One moving contact of a toaster's mains switch, for 6.5 A at 230 V and 10,000 closings. Heights are from the circuit board's top, distances from the contact's own upright mid-plane. A plastic block 4 mm high is moulded round its foot; below, it is soldered in a slot of 3.4 × 0.7 mm through the 1.6 mm board. At height 33 it carries a riveted silver tip with a 2 mm shank and a head 1 mm high. The fixed contact's face stands 4.45 mm outward at that height, and the open gap must be 3 mm or more. A plastic wedge comes down on the inner side. Its nose is 2 mm inward of the mid-plane, and its full width reaches 5.65 mm outward; at the end of its stroke the nose is at height 27 and the full width starts at 37. The fixed contact should be pushed on by about 1 mm. Two per toaster, so 400,000 a year.

It is spring and conductor in one, so I choose phosphor bronze, tinned for soldering. At 6 × 0.3 mm it carries 6.5 A at 3.6 A/mm², with 5.4 beside the rivet's hole and 7.2 in the short pin.

The thickness follows from the bending. The wedge moves the top about 5.8 mm over a free length of 34 mm. The strain is 3 × 0.3 × 5.8/(2 × 34²) = 0.23%, which hard bronze bears for the switch's life. Thicker strip would strain in proportion.

With the 1 mm tip, the open gap is 4.45 − 0.15 − 1 = 3.3 mm. The strip runs straight to height 38, then turns outward at 45° for 2.5 mm, so that the wedge slides in instead of catching the edge. The bend's inside radius is three times the thickness.

At the foot the strip narrows to a pin 3 mm wide, which reaches 1.5 mm through the board. A progressive die pierces, cuts and bends it.

CAD program (FreeCAD, mm):

```python
"""Contact leaf."""

import math

import FreeCAD as App
import Part
from FreeCAD import Vector

BOARD_T = 1.6
LEAF_W = 6
LEAF_T = 0.3
LEAF_H = 38
LEAF_PIN = 3
CONTACT_H = 33
TIP_SHANK = 2

t = LEAF_T
r = 3 * t  # inside bend radius
miter = t / 2 * math.tan(math.radians(22.5))
d = t / 2 * math.sin(math.radians(45))


def nearest_edge(shape, point):
    return min(shape.Edges, key=lambda e: e.CenterOfMass.distanceToPoint(point))


# Leaf with its top bent over by 45 degrees
x = -LEAF_W / 2
profile = Part.makePolygon([
    Vector(x, -t / 2, 1),
    Vector(x, t / 2, 1),
    Vector(x, t / 2, LEAF_H - miter),
    Vector(x, 2.5 + d, LEAF_H + 2.5 - d),
    Vector(x, 2.5 - d, LEAF_H + 2.5 + d),
    Vector(x, -t / 2, LEAF_H + miter),
    Vector(x, -t / 2, 1),
])
contact = Part.Face(profile).extrude(Vector(LEAF_W, 0, 0))
inside = nearest_edge(contact, Vector(0, t / 2, LEAF_H - miter))
contact = contact.makeFillet(r, [inside])
outside = nearest_edge(contact, Vector(0, -t / 2, LEAF_H + miter))
contact = contact.makeFillet(r + t, [outside])

# Solder pin
pin = Part.makeBox(LEAF_PIN, t, BOARD_T + 3,
                   Vector(-LEAF_PIN / 2, -t / 2, -BOARD_T - 1.5))

# Hole for the contact tip
tip_hole = Part.makeCylinder(TIP_SHANK / 2, 2 * t,
                             Vector(0, -t, CONTACT_H), Vector(0, 1, 0))

result = contact.fuse(pin).removeSplitter().cut(tip_hole)
Part.show(result)
```
